The fixed handle of ratchet pliers ends in a bare steel tang, which needs a comfortable hard grip. Datum: x along the tang, −y toward the other handle, z from the middle plane. Sizes in mm.

- Tang: two plates, z = ±3.1 to ±5.6; 15 wide at x = 0, tapering 2° a side, rounded tip at x = 80.8.
- A 0.8 high barb on its −y edge, at x = 5.
- A 6 thick toothed link turns about (−14.3, −5.3) with 36 radius, between the plates and out past their −y edge.
- A release lever crosses the −y side between x = 10 and 22; a finger must reach it.
- An adjusting wheel and its screw, on the front face, reach x = −4 and must stay accessible.
- A soft layer 1.2 thick is later moulded over the back.
- Squeeze: 280 N. The grip must go on by pushing alone and stay on.
- 6,000 a year.

Pushing alone means that the tang itself must hold the grip. The pocket is 0.04 mm tight on the tapered edges and wedges there. A keel grips between the plates from x = 52, and a rib presses on each outer face. A window in the inner wall snaps over the barb.

PP is tough enough for this, and the soft second shot can be moulded over it. The back is set in by 1.2 mm and ends at a step, so the soft layer finishes flush.

The body is up to 19.4 mm thick and ends at x = 89.5. At the front it flares into a guard on the back, cored out to keep the wall even, while the edge beside the wheel's screw lies at about x = −2. A slot 7.2 mm wide in the inner wall lets the link and the release lever through, and a channel behind it gives the ratchet room.

The part in CadQuery (millimetres):

```python
"""Fixed grip."""

import cadquery as cq
from math import asin, atan2, cos, degrees, dist, radians, sin, tan

T = 2.5
FRAME_Z = 3.1
FACE = FRAME_Z + T
PAD_T, GRIP_DRAFT, CORE_DRAFT, INNER_R, FRONT_R = 1.2, 1.5, 0.52, 2, 1.2
RIB_W, RIB_H, CRUSH, KEEL_H = 2.6, 0.1, 0.04, 1.2
HALF, TAPER, TANG, POCKET, KEEL, WINDOW = 7.5, 2, 76, 85, 52, (4.5, 14.5)
ROWS = [(-22, -9, 36, 8.8, 5.5), (-12, -9, 31, 9.3, 5.5), (-3, -9.3, 21, 9.6, 5.5), (6, -9.9, 10.5, 9.7, 5.2), (19, -10.4, 10.8, 9.7, 5.2),
        (38, -9.6, 11.8, 9.5, 5.5), (58, -7.8, 11.4, 9.3, 5.5), (76, -6.4, 9.4, 9, 5.5), (85, -5.9, 7.5, 8.7, 5), (88.5, -5.4, 5.5, 7.9, 4.5),
        (89.5, -3.8, 2.8, 6, 3.5)]
FRONT = [(-3, 29), (-6.5, 25), (-12.5, 19), (-16.8, 13.3), (-18, 10.5), (-16.5, 8.8), (-13, 8.4), (-9, 7.9), (-4.5, 5), (-2.2, -1), (-1.5, -13)]
CORED = ([(-25, -8.35)], [(6, 7.25), (-7, 19), (-25, 19.4)])
PAD = [(0, 25), (1, 12), (3.5, 7), (8, 4.2), (13, 5.5), (21, 8), (45, 9), (66, 8), (77, 4.7), (84, 0.5), (89, 0), (95, 0.5)]
SLOT_HALF, SLOT_END, PANEL, PANEL_HALF = 3.6, 23.5, (27, 74), 4.5  # on the fixed grip's inner face
CHANNEL = [(-25, -9.3), (30, -8.8), (42, -5.8), (42, 5.5), (24, 7.9), (-25, 8.4)]  # room for the ratchet in that grip


def polar(r, angle, centre=(0, 0)):
    return centre[0] + r * cos(radians(angle)), centre[1] + r * sin(radians(angle))


def heading(a, b):
    return degrees(atan2(b[1] - a[1], b[0] - a[0]))


def outline(x, circles):
    """A wire across the grip at x that runs anticlockwise on tangents round circles (y, z, r)."""
    runs = []
    for (*a, ra), (*b, rb) in zip(circles, circles[1:] + circles[:1]):
        out = heading(a, b) + degrees(asin((ra - rb) / dist(a, b))) - 90
        runs.append((polar(ra, out, a), polar(rb, out, b)))
    sketch = cq.Workplane("YZ", origin=(x, 0, 0)).moveTo(*runs[0][0])
    for (_, b), (c, _) in zip(runs, runs[1:] + runs[:1]):
        sketch = sketch.lineTo(*b).tangentArcPoint(c, relative=False)
    return sketch.close().val()


def tang_edge(x):
    return HALF - x * tan(radians(TAPER))


def smoothed(rows):
    """Close rows on a smooth curve that rounds the corners of the given ones."""
    def blend(a, b, t):
        return [p + (q - p) * t for p, q in zip(a, b)]
    bows = [(blend(a, b, 0.5), b, blend(b, c, 0.5)) for a, b, c in zip(rows, rows[1:], rows[2:])]
    return [rows[0], *(blend(blend(a, b, t), blend(b, c, t), t) for a, b, c in bows for t in (0, 1 / 3, 2 / 3)), bows[-1][2], rows[-1]]


def grip_body(inset=0):
    """The grip's flowing body; with inset, the core that lies under its pad."""
    first, last = ROWS[0][0], ROWS[-1][0]
    sections = []
    for x, inner, back, half, r in smoothed(ROWS):
        y0, z0 = inner + INNER_R, half - INNER_R - inset
        y1, z1 = back - r, half - r - (back - r - y0) * tan(radians(GRIP_DRAFT))
        sections.append(outline(
            x - inset * (x - first) / (last - first),
            [(y0, -z0, INNER_R), (y1, -z1, r - inset), (y1, z1, r - inset), (y0, z0, INNER_R)]))
    return cq.Workplane(obj=cq.Solid.makeLoft(sections))


def prism(curve, corners, half=40):
    """What lies within a curve and further corners in plan, from z = -half to half."""
    return (
        cq.Workplane("XY", origin=(0, 0, -half))
        .spline(curve)
        .polyline(corners, includeCurrent=True)
        .close()
        .extrude(2 * half)
    )


def grip_front():
    """All that lies ahead of the grip."""
    return prism(FRONT, [(FRONT[-1][0], -50), (-50, -50), (-50, 60), (FRONT[0][0], 60)])


def grip_pocket():
    """The room for the tang: it wedges on the tang's edges, a keel runs between the plates, two ribs press on them, and a web stops their tips."""
    end, seat = POCKET, TANG + 2
    edge = tang_edge(seat) - CRUSH
    mouth = FACE + RIB_H + (end + 25) * tan(radians(CORE_DRAFT))
    plan = (
        cq.Workplane("XY", origin=(0, 0, -mouth))
        .polyline([*CORED[0], (seat, -edge), (end, 0.7 - edge), (end, edge - 1.8), (seat, edge), *CORED[1]])
        .close()
        .extrude(2 * mouth)
    )
    side = (
        cq.Workplane("XZ", origin=(0, 30, 0))
        .polyline([(-25, -mouth), (end, -FACE - RIB_H), (end, FACE + RIB_H), (-25, mouth)])
        .close()
        .extrude(60)
    )
    tip = RIB_W / 2 - (end - 5) * tan(radians(CORE_DRAFT))
    rib = (
        cq.Workplane("XY", origin=(0, 0, FACE - CRUSH))
        .polyline([(5, -tip), (end, -RIB_W / 2), (end, RIB_W / 2), (5, tip)])
        .close()
        .extrude(2)
    )
    keel = (
        cq.Workplane("XY")
        .box(2 * (seat - KEEL), 2 * KEEL_H, 2 * (FRAME_Z + CRUSH))
        .rotate((0, 0, 0), (0, 0, 1), TAPER)
        .translate((seat, -edge, 0))
    )
    web = (
        cq.Workplane("XY")
        .box(end, RIB_W / 2, 2 * mouth, centered=(False, True, True))
        .translate((TANG + tang_edge(TANG) * cos(radians(TAPER)), 0, 0))
    )
    return plan.intersect(side).cut(rib).cut(rib.mirror("XY")).cut(keel).cut(web)


def pad_room():
    """All that lies behind the pad's edge and outside the core."""
    return prism(PAD, [(PAD[-1][0], 60), (PAD[0][0], 60)]).cut(grip_body(PAD_T))


def grip_shape():
    """The outside of core and pad together."""
    return grip_body().cut(grip_front()).faces("%EXTRUSION").edges().fillet(FRONT_R)


def fixed_panel():
    """The raised panel on the fixed grip's inner face."""
    return prism([(PANEL[0], -10.5), (42, -9.9), (56, -8.8), (PANEL[1], -7.5)], [(PANEL[1], -6), (PANEL[0], -9)], PANEL_HALF)


def opening(front, rear, half, y):
    """Through a grip's inner wall, from y outward."""
    depth = 8
    flare = 2 * depth * tan(radians(GRIP_DRAFT))
    return (
        cq.Workplane("XZ", origin=((front + rear) / 2, y, 0))
        .rect(rear - front, 2 * half)
        .workplane(offset=depth)
        .rect(rear - front + flare, 2 * half + flare)
        .loft(ruled=True)
    )


def fixed_slot():
    """The opening for the link's tail and the release lever, with the window."""
    return opening(-SLOT_END, SLOT_END, SLOT_HALF, -5).union(opening(*WINDOW, FACE + 0.2, -6.5))


def fixed_channel():
    half = SLOT_HALF - 0.1
    return cq.Workplane("XY", origin=(0, 0, -half)).polyline(CHANNEL).close().extrude(2 * half)


result = (
    grip_shape()
    .cut(pad_room())
    .cut(grip_pocket())
    .union(fixed_panel())
    .cut(fixed_slot())
    .cut(fixed_channel())
)
```
